The fixed half of a rotary feed-through, 56 mm in diameter, stands inside the turning tool flange of a robot. Round it we need a tube that turns with the flange, at up to 242°/s, and keeps gearbox oil out of the passage.

Heights are from the floor of a pocket in the flange's rear, 78 mm wide and 5.5 mm deep, with a 60 mm passage through its floor. The gearbox output covers the pocket; its face lies at 6.0 mm, and its bore is 71 mm wide and 30 mm long. The gearbox input, from 61 to 121 mm, has a 74 mm bore. A 70 × 90 × 10 shaft seal in the wrist housing runs on the tube from 135 to 145 mm. The housing ends at 155 mm, and the tube should stand clear above it. There is no room for screws. 600 a year.

With no room for screws, the tube has a 78.09 mm foot that presses into the 78 mm pocket. The foot is 5.8 mm high, so the gearbox's face, 0.2 mm above it, keeps it from ever working out.

The bore is 60 mm, flush with the passage, and leaves 2 mm round the feed-through. The outside is 70 mm for the seal. Above the foot a 70.9 mm collar fits the output's bore, with a groove for a 2 mm O-ring that closes the oil's way down.

At 158 mm long the tube ends 3 mm above the housing. A 15° cone 8 mm long leads the seal on.

The lip rubs on the same band for years, so the upper 50 mm are induction-hardened and plunge-ground. C45 allows that, and the tube is turned from stock tube and blackened.

The model, in CadQuery:

```python
"""A6 cable tube."""

import math
import cadquery as cq

PASSAGE_D = 60
FLANGE_D, FLANGE_END = 78.09, 5.8
SEAT_D, SEAT_END = 70.9, 20
TUBE_D, LENGTH = 70, 158
GROOVE_D, GROOVE_Z0, GROOVE_Z1 = 67.8, 11, 14
edge = 1
long = 8
deep = round(long * math.tan(math.radians(15)), 2)

# corners (radius, z): up the stepped outside, then down the bore
half_section = [
    (FLANGE_D / 2 - edge, 0),
    (FLANGE_D / 2, edge),
    (FLANGE_D / 2, FLANGE_END - edge),
    (FLANGE_D / 2 - edge, FLANGE_END),
    (SEAT_D / 2, FLANGE_END),
    (SEAT_D / 2, GROOVE_Z0),
    (GROOVE_D / 2, GROOVE_Z0),
    (GROOVE_D / 2, GROOVE_Z1),
    (SEAT_D / 2, GROOVE_Z1),
    (SEAT_D / 2, SEAT_END),
    (TUBE_D / 2, SEAT_END),
    (TUBE_D / 2, LENGTH - long),
    (TUBE_D / 2 - deep, LENGTH),
    (PASSAGE_D / 2 + edge, LENGTH),
    (PASSAGE_D / 2, LENGTH - edge),
    (PASSAGE_D / 2, edge),
    (PASSAGE_D / 2 + edge, 0),
]

result = (
    cq.Workplane("XZ")
    .polyline(half_section)
    .close()
    .revolve(360, (0, 0, 0), (0, 1, 0))
)
```
